A plastic cover encloses a robot's turning frame, and its lower back needs two supports, so 300 a year. Each support reaches from the rear edge of a horizontal steel shelf, 25 mm thick, to a rubber mount under the cover.

Take the top of the shelf's rear edge as datum. The mount's seat is centred 86 mm behind it and 88 mm below, and faces backward and down at 45 degrees. The mount is 25 mm in diameter with an M6 stud 15 mm long. Somebody may lean on the cover: allow 300 N at the seat. Dust, but no water.

The seat's place and its 45 degrees fix both ends, and the arm only has to join them. One flat profile does it, laser-cut from 20 mm S235 and welded on edge to the shelf, with no fold to hold to an angle.

It leaves the shelf level for about 16 mm, then runs down at 45 degrees to a square end 24 mm wide. The root is 25 mm high, the same as the shelf's edge, so the weld runs the full height. There 300 N on an 86 mm lever gives 26 N m and about 12 MPa. The arm bends only about 0.02 mm, far less than the rubber gives. The thread and the mount's seat set the size, not strength or stiffness.

The end is tapped M6, 17 mm deep, for the 15 mm stud. The 20 mm thickness leaves 7 mm of steel on either side of the thread.

CAD program (build123d, mm):

```python
"""Mount arm. From the top of the shelf's rear edge, down to a rubber mount under the cover's back. x runs forward from that edge, y up, and z through the arm's thickness."""

import math
from build123d import *

PITCH = {3: 0.5, 4: 0.7, 5: 0.8, 6: 1, 8: 1.25, 10: 1.5, 12: 1.75, 16: 2, 17: 1, 18: 1, 25: 1.5, 28: 1.5, 30: 1.5, 32: 1.5}  # 17 and up are fine threads
PLATE_T = 20
SHELF_TOP = 1472
SCREW_SHELF = (-280, -395, 280, -228)
SEAT_T = 25
SHROUD_WALL = 3
SHROUD_MID = 32
SEAM_X = -55
BAND_HALF, PANEL_HALF, BAND_DRAFT = 272, 377, 9
FACETS = [(173, (-557, 1430), (-452, 1430)), (90, (0, 2215), (0, 2035)), (56, (160, 2037), (40, 1935)), (47, (160, 2037), (40, 1935)), (0, (470, 0), (257, 0))]
CREASE_SHIFT = 0.52  # how far the band's edge moves in for each millimetre of wall
TUCKS = [(225, (-557, 1430), (-459, 1370)), (-57, (470, 1430), (257, 1360))]
MOUNT = (25, 20, 6, 15)
REAR_MOUNT_OUT, REAR_MOUNT_Z, MOUNT_ARM_W = 0.8, 1368, 24  # under the back, so far from the seam to the band's edge


def polar(r, angle):
    return Vector(r * math.cos(math.radians(angle)), r * math.sin(math.radians(angle)))


def upright(v):
    """A point of the robot's upright plane x = 0, from its (y, z)."""
    return Vector(0, v.X, v.Y)


X = Vector(1, 0, 0)
Z = Vector(0, 0, 1)


def tapped(d, depth=None):
    """A thread at its major diameter; a blind one is drilled three pitches deeper."""
    Hole(d / 2, depth)
    if depth:
        Hole(round(d - PITCH[d] + 0.01, 1) / 2, depth + 3 * PITCH[d])


def outline(*corners):
    """A face through corners (x, y) or (x, y, radius), in either sense of rotation."""
    corners = [tuple(c) for c in corners]
    if sum(a[0] * b[1] - a[1] * b[0] for a, b in zip(corners, corners[1:] + corners[:1])) < 0:
        corners.reverse()
    face = Face(Wire.make_polygon([c[:2] for c in corners]))
    for x, y, r in (c for c in corners if len(c) > 2 and c[2]):
        face = face.fillet_2d(r, [face.vertices().sort_by_distance((x, y, 0))[0]])
    return face


def shroud_stations(side, inset=0):
    """x of the seam, the band's edge and the panel."""
    return [SEAM_X, SHROUD_MID + side * (BAND_HALF - CREASE_SHIFT * inset), SHROUD_MID + side * (PANEL_HALF - inset)]


def facet_lines(station, inset=0, facets=FACETS):
    lines = []
    for angle, on_band, on_panel in facets:
        normal = polar(1, angle)
        band, panel = normal.dot(Vector(on_band)), normal.dot(Vector(on_panel))
        slope = (band - panel) / (PANEL_HALF - BAND_HALF)
        lines.append((normal, (band + BAND_DRAFT - inset, band - inset, panel - inset * (math.hypot(1, slope) - slope))[station]))
    return lines


def on_band(side, x, facet):
    """How far a facet's outer skin lies along its normal at x."""
    seam, edge, _ = shroud_stations(side)
    return facet_lines(1, 0, [facet])[0][1] + BAND_DRAFT * (edge - x) / (edge - seam)


def skin_plane(side, x, facet, z):
    """On a facet's outer skin at x and the height z: x runs across the seam, z outward."""
    normal = polar(1, facet[0])
    return Plane((x, (on_band(side, x, facet) - z * normal.Y) / normal.X, z), x_dir=X, z_dir=upright(normal))


def rear_skin(side):
    return skin_plane(side, SEAM_X + REAR_MOUNT_OUT * (shroud_stations(side)[1] - SEAM_X), TUCKS[0], REAR_MOUNT_Z)


def rear_mount(side):
    """The seat of the rubber mount under the back."""
    return rear_skin(side).offset(-SHROUD_WALL - MOUNT[1])


seat = rear_mount(1)
tip, out = Vector(seat.origin.Y - SCREW_SHELF[1], seat.origin.Z - SHELF_TOP), Vector(seat.z_dir.Y, seat.z_dir.Z)
low, high = (tip + out.rotate(Axis.Z, turn) * MOUNT_ARM_W / 2 for turn in (90, -90))
with BuildPart() as arm:
    extrude(outline((0, 0), (high.X - high.Y, 0, 10), (high.X, high.Y), (low.X, low.Y), (0, -SEAT_T)), PLATE_T)
    with Locations(Plane(tip + Z * PLATE_T / 2, z_dir=out)):
        tapped(MOUNT[2], 17)

result = arm.part
```
